- Closes the opening over a delivery drone's cargo and battery. Opened by hand at every stop, without tools; 20 a year.
- Datum, in mm: x forward from the wing's leading edge, y from the centreline, z up from the floor.
- Outer surface continues the nose. Half width / top at x: 20: 110/249; 150: 99/236; 220: 90/221; 290: 79/201; 348: 68/180. Top corners R16 to R14.
- Parting curve (x, z): (-28, 250), (0, 218), (77, 166), (156, 140), (218, 134), (275, 137), (313, 150), (348, 179).
- The nose has 12 × 3 magnets in its edge at x 55, y ±93 and x 268, y ±67. A funnel, 10 wide narrowing to 4.4, lies 13 ahead of each along the parting's slope, at x 66 and x 281. Under the hatch's left edge, near x 58, the nose has a notch for a fingertip, 20 long, 7 high and about 4.5 deep.
- A rain upstand, up to 3 high, runs inside the seam, within 5.6 to 7.4 from the outer face.
- Behind x 15 the hatch meets the wing fairing instead of the nose: half width 110, top 249, with the same parting and upstand.
- Rain, and air at 20 m/s.

The hatch must find its place by feel, stay on in flight and match a double-curved nose. Sintered PA12 gives that shape without a mould, with pegs and magnet pockets built in.

The wall is 1 mm. Hoops 2.4 mm thick, which stand 3.5 mm in from it, stiffen it, and a 2.4 mm flange follows the parting. The flange is relieved 0.3 mm clear of the upstand, so water that enters the seam along the sides meets a step. Across the level roof at the rear the upstand lies flat: on its own it is a ledge about 4 mm wide that water can run over into the pod. The fairing's designer is therefore asked to carry the ledge 1.5 mm further forward there, from corner to corner, and to turn those 1.5 mm straight up into a lip 2 mm high, inside the hatch's flange. The hatch leaves room for it: the flange ends about 0.6 mm behind the lip, and the wall passes 5.6 - 2 - 1 = 2.6 mm above it. The model still lacks this longer ledge and its lip; they must be drawn before the parts are made, since until then rain can run in there.

Four pointed pegs, 4 mm across and 10 mm long, drop into the funnels. They take sideways loads, so the magnets only have to hold the hatch down. Four pockets take 12 × 3 mm magnets that meet those in the nose.

Full dynamic pressure over the hatch's plan is about 245 Pa × 0.072 m² = 18 N, shared by four magnet pairs. Their pull is to be tested.

CAD program (CadQuery, mm):

```python
"""Hatch. Its pointed pegs find their funnels from 4 mm aside."""

import math
import cadquery as cq

SIDES = (-1, 1)
ACROSS = (0, 1, 0)
SLIP = 0.2  # room on each side of what is bonded into a sintered or laser-cut piece
POD_HALF, POD_Z, POD_R, POD_WALL = 110, (20, 249), 16, 1
POD_JOINT = -40
RIM = 7
RIM_T = 2.4
RIB_T, RIB_DEPTH = 2.4, 4.5  # inside the shells
NOSE = [(POD_JOINT, POD_HALF, *POD_Z, POD_R), (20, POD_HALF, *POD_Z, POD_R), (80, 107, 23, 246, 16), (150, 99, 28, 236, 16),
        (220, 90, 33, 221, 15), (290, 79, 36, 201, 15), (348, 68, 39, 180, 14), (420, 53, 43, 143, 13), (480, 36, 50, 105, 12),
        (505, 26, 55, 88, 10), (514, 18, 60, 81, 8), (518, 9, 66, 76, 4)]  # x, half width, belly, top, corner
HATCH_LINE = [(-40, 267), (-28, 250), (0, 218), (38, 188), (77, 166), (116, 151), (156, 140), (218, 134),
              (275, 137), (313, 150), (348, 179), (368, 209)]
SEAM = 0.3
COAMING = (5.6, 7.4)
COAMING_H = 3
MAGNETS, MAGNET_D, MAGNET_T = [(55, 93), (268, 67)], 12, 3
PEG_D = 4
PEG_X = 13
NOTCH = (20, 12, 7)  # for a fingertip under the hatch, on the left side
FLOOR_RIB_X = (30, 160, 280)  # the front rib carries the battery


def corners(xs, ys):
    return [(min(xs), min(ys)), (max(xs), min(ys)), (max(xs), max(ys)), (min(xs), max(ys))]


def outline(points, radius):
    """A polygon with rounded corners."""
    wire = cq.Wire.makePolygon([cq.Vector(x, y, 0) for x, y in points], close=True)
    return wire.fillet2D(radius, wire.Vertices())


def nose_rows(inset, count=22):
    """The nose's sections at steps that shorten towards the tip, on curves that pass through its rows and never overshoot them."""
    steps = [math.hypot(b[0] - a[0], 1.5 * (a[1] - b[1])) for a, b in zip(NOSE, NOSE[1:])]
    rates = [[(v - u) / h for u, v in zip(a, b)] for a, b, h in zip(NOSE, NOSE[1:], steps)]
    slopes = [rates[0], *([2 * p * q / (p + q) if p * q > 0 else 0 for p, q in zip(a, b)] for a, b in zip(rates, rates[1:])), rates[-1]]
    for i in range(count):
        s, k = sum(steps) * math.sin(1.3 * i / (count - 1)) / math.sin(1.3), 0
        while k < len(steps) - 1 and s > steps[k]:
            s, k = s - steps[k], k + 1
        t, h = s / steps[k], steps[k]
        x, half, belly, top, r = ((1 + 2 * t) * (1 - t) ** 2 * a + t * (1 - t) ** 2 * h * p + t * t * (3 - 2 * t) * b + t * t * (t - 1) * h * q
                                  for a, b, p, q in zip(NOSE[k], NOSE[k + 1], slopes[k], slopes[k + 1]))
        lean = [inset * math.hypot(1, rate / rates[k][0]) for rate in rates[k]]
        if not inset or x < NOSE[-1][0] - 5 * inset:
            yield x - (inset if i == 0 else 0), half - lean[1], belly + lean[2], top - lean[3], max(r - inset, 2)


def nose_body(inset=0):
    sections = [outline(corners((-half, half), (belly, top)), r).moved(cq.Location(cq.Plane.named("YZ", (x, 0, 0))))
                for x, half, belly, top, r in nose_rows(inset)]
    return cq.Workplane(obj=cq.Solid.makeLoft(sections))


def hatch_line():
    return cq.Edge.makeSpline([cq.Vector(x, 0, z) for x, z in HATCH_LINE])


def over_hatch_line(lift):
    """All that lies over the hatch's parting, moved square to it by lift."""
    line = hatch_line()
    curve = [line.positionAt(k / 24) + line.tangentAt(k / 24).cross(cq.Vector(*ACROSS)) * lift for k in range(25)]
    return (
        cq.Workplane("XZ", origin=(0, 2 * POD_HALF, 0))
        .spline([(p.x, p.z) for p in curve])
        .lineTo(curve[-1].x, 300)
        .lineTo(curve[0].x, 300)
        .close()
        .extrude(4 * POD_HALF)
    )


def over_coaming(gap):
    """All that lies over the parting and over the upstand inside it, which keeps rain out, a gap away from both."""
    upstand = nose_body(COAMING[0] - gap).cut(over_hatch_line(COAMING_H + gap)).cut(nose_body(COAMING[1] + gap))
    return over_hatch_line(gap).cut(upstand)


def on_hatch_line(x, y):
    """A place on the hatch's parting: x along it, z square to it."""
    line = hatch_line()
    u = min((k / 1000 for k in range(1001)), key=lambda u: abs(line.positionAt(u).x - x))
    along = line.tangentAt(u)
    return cq.Location(cq.Plane(line.positionAt(u) + cq.Vector(0, y, 0), along, along.cross(cq.Vector(*ACROSS))))


def workplane_at(place, x=0, y=0, z=0):
    """A workplane with its origin at this point of the place."""
    return cq.Workplane(cq.Plane(place * cq.Location((x, y, z))))


MAGNET_PLACES = [on_hatch_line(x, s * y) for x, y in MAGNETS for s in SIDES]
PEG_PLACES = [(place * cq.Location((PEG_X, 0, 0))).toTuple()[0] for place in MAGNET_PLACES]


def nose_hull():
    """The nose's wall with its hoops, and the flange and magnet pads round the hatch, before the hatch is parted from it."""
    flange = over_hatch_line(-RIM_T).cut(over_hatch_line(RIM_T + SEAM)).cut(nose_body(RIM))
    ribs = (
        cq.Workplane("XY")
        .pushPoints([(x, 0) for x in FLOOR_RIB_X])
        .box(RIB_T, 2 * POD_HALF, 300, centered=(True, True, False))
        .cut(nose_body(RIB_DEPTH))
    )
    room = nose_body(POD_WALL).cut(flange).cut(ribs)
    for place in MAGNET_PLACES:
        side = math.copysign(9, place.toTuple()[0][1])
        room = room.cut(workplane_at(place, 6, side, SEAM / 2).box(28, 34, 10))
    notch = workplane_at(MAGNET_PLACES[1], 4.5, POD_HALF - MAGNETS[0][1], -NOTCH[2] / 2)
    room = room.cut(notch.box(NOTCH[0] + 4, NOTCH[1] + 3, NOTCH[2] + 3))
    return nose_body().cut(room)


peg = (
    cq.Workplane("XZ")
    .polyline([(0, -10), (0.6, -10), (PEG_D / 2, -6), (PEG_D / 2, 3), (0, 3)])
    .close()
    .revolve(360, (0, 0, 0), (0, 1, 0))
)

part = nose_hull().intersect(over_coaming(SEAM))
for place in MAGNET_PLACES:
    part = part.cut(workplane_at(place, z=SEAM / 2 + MAGNET_T).circle(MAGNET_D / 2 + SLIP).extrude(-2 * MAGNET_T))
for position in PEG_PLACES:
    part = part.union(peg.translate(position))

result = part
```
